- Turns the push of a piston rod through a right angle, to slide one gripper finger. Everything is measured from the pivot, a fixed, hardened 2 mm pin in a slot 6.6 mm wide.
- Input: a 1.5 mm cross pin in the rod, 7.6 mm to the side. It moves from 1.1 mm behind the pivot to 1.2 mm ahead. The rod's tongue fills the middle 2.2 mm of the slot; the pin stands out to 2.9 mm from mid-plane on each side. Only one side is free for this part; the other finger's lever takes the other.
- Output: a 3 mm round socket in the finger, its mouth 6.3 mm ahead of the pivot, 1.5 mm deep at full width and 3 mm at the middle. The finger must move 2 mm.
- On the way lies a window 4 mm wide and 6.4 mm long, centred on the pivot.
- At 0.5 MPa it receives 18.1 N and must give 17 N, with 11% lost to friction. The most it receives is 27.5 N.
- Greased; 180 cycles a minute; 10,000 a year.

With 11% lost, equal arms would give 16.1 N. The input arm is fixed at 7.6 mm, so the output arm is 7 mm and the finger gets 17.5 N.

The shape has a hub, an offset fork and a ball at right angles, which would need several millings. It is metal injection moulded in stainless 420. Pivot and fork are sized, the part is hardened, and the ball is ground.

- **Fork:** 1.3 mm thick, starting 1.2 mm off mid-plane, so it clears the tongue by 0.1 mm. Its 1.52 mm gap runs on the 1.5 mm pin. Each prong is 0.84 mm wide, and 0.93 mm where it bends most, in the round root of the gap. There the one pushed in opening sees about 126 MPa at the highest load (27.8 N × 0.85 mm over 0.187 mm³), which hardened 420 bears easily.
- **Head:** a 2.98 mm ball on a shank that tapers toward it. It tilts freely in the round socket and passes the window.
- **Hub:** 6.4 mm wide, nearly filling the slot, so that the one-sided fork load does not tip the lever.

The part in build123d (millimetres):

```python
"""Lever. A bell crank about Z: the fork points to -Y, the ball head to +X. stock: left on head, fork and pivot for finishing."""

from build123d import *

LEAD_IN = 0.3
HUB_D, HUB_W, HUB_TAPER = 4, 6.4, 7
PIVOT_D = 2.02
OUTER_ARM = 7  # shorter than the inner arm, to make up for friction
ARM_W, ARM_BACK, ARM_L = 3.2, 1, 3
FORK_L, FORK_T, FORK_GAP, FORK_ROOT, FORK_R, FORK_PLAY = 8.6, 1.3, 1.52, 7.2, 0.3, 0.1
HEAD_D, NECK_D, SHANK_D = 2.98, 1.7, 3.4
TONGUE_T = 2.2
FORK_AT = TONGUE_T / 2 + FORK_PLAY


def facing(outward, *places):
    """Places on a face, each with its Z out of the metal."""
    return Locations(*[Plane(place, z_dir=outward).location for place in places])


stock = 0

with BuildPart() as lever:
    with BuildSketch():
        Circle(HUB_D / 2)
    extrude(amount=HUB_W / 2, both=True, taper=HUB_TAPER)
    with BuildSketch(Plane.XY.offset(-ARM_BACK)):
        Rectangle(ARM_W, ARM_L, align=(Align.CENTER, Align.MAX))
    extrude(amount=ARM_BACK + FORK_AT)
    # The fork is set to one side, so that the rod's tongue lies between those of the two levers
    with BuildSketch(Plane.XY.offset(FORK_AT)) as fork:
        Rectangle(ARM_W, FORK_L, align=(Align.CENTER, Align.MAX))
        fillet(fork.vertices().group_by(Axis.Y)[0], FORK_R)
        with Locations((0, -FORK_L)):
            SlotCenterToCenter(2 * (FORK_L - FORK_ROOT), FORK_GAP - 2 * stock, rotation=90, mode=Mode.SUBTRACT)
        chamfer(fork.vertices().group_by(Axis.Y)[0].sort_by(Axis.X)[1:3], LEAD_IN + stock)
    extrude(amount=FORK_T)
    # Tapered shank and ball head
    with BuildSketch():
        Polygon((0, 0), (OUTER_ARM, 0), (OUTER_ARM, NECK_D / 2), (0, SHANK_D / 2), align=None)
        with Locations((OUTER_ARM, 0)):
            Circle(HEAD_D / 2 + stock)
        split(bisect_by=Plane.XZ, keep=Keep.BOTTOM)
    revolve(axis=Axis.X)
    for side in (1, -1):
        with facing((0, 0, side), (0, 0, side * HUB_W / 2)):
            CounterSinkHole(PIVOT_D / 2 - 2 * stock, PIVOT_D / 2 + LEAD_IN, HUB_W / 2, 90)

result = lever.part
```
